Needed: the roller of the front caster of a robot vacuum. It runs on a fixed steel pin of 2 mm in a swivelling body, 8.5 mm off the swivel axis, so it also scrubs sideways whenever the robot turns.

From the pin's axis, the floor is 9 mm below. The pocket round the roller is 15.5 mm wide at the pin, its roof is 9.5 mm above, and its nearest end wall is 9.6 mm away. The roller normally carries 4 N, and the robot's whole 15 N when it is set down nose first. Top speed is 0.25 m/s.

It runs without oil on hard floors, among dust, hair and some damp, and must not mark them. Quantity: 50,000 a year.

The pin's height sets the diameter at 18 mm. At 14.6 mm wide, the roller keeps 0.4 mm a side in its pocket.

Acetal runs dry on steel, so the bore is the bearing and no bush is needed. The bore tapers, so I count only its middle 4 mm as bearing: 15 N then gives 15 / (2 x 4) = 1.9 MPa, and the pin's surface slides at under 0.03 m/s.

The tread is crowned: 18 mm across in the middle and 15.4 at the edges. It touches the floor near its middle and so twists more easily when the caster swivels than a flat cylinder would.

It is moulded in two halves of a tool that part round the crown. A solid roller would sink and go out of round, so rim and hub are joined by a 1.8 mm web. The bore narrows from 2.36 mm at both ends to 2.16 in the middle, which lets both core pins draw.

The hollows beside the web widen outward, so that their cores draw too: the rim's inside is 12.6 mm across at the web and 12.8 at the mouth. Thicker edges, with only 12 mm between them at the mouth, would lock each core in by 0.3 mm all round. The rim is thus 2.7 mm thick in the middle and 1.3 at its edges.

The model, in FreeCAD:

```python
"""Caster roller, stood on end: the pin's axis, level in the robot, is z here, and z = 0 is the middle of the roller's width."""

import FreeCAD as App
import Part
from FreeCAD import Vector

LEFT = -1
ROLLER_D = 18
ROLLER_W = 14.6


def on_side(side, points):
    return [(x, side * y, *rest) for x, y, *rest in points]


half, r = ROLLER_W / 2, ROLLER_D / 2
side = [(r - 1.3, half), (r - 2.6, half), (r - 2.7, 0.9), (2.9, 0.9), (2.8, half), (1.18, half), (1.08, 0)]  # the hollow widens toward its mouth, so that its core draws
outline = Part.makePolygon([Vector(x, 0, z) for x, z in side + on_side(LEFT, side[-2::-1])])
tread = Part.Arc(Vector(side[0][0], 0, -half), Vector(r, 0, 0), Vector(side[0][0], 0, half)).toShape()
profile = Part.Face(Part.Wire(outline.Edges + [tread]))
roller = profile.revolve(Vector(0, 0, 0), Vector(0, 0, 1), 360)

result = roller
Part.show(result)
```
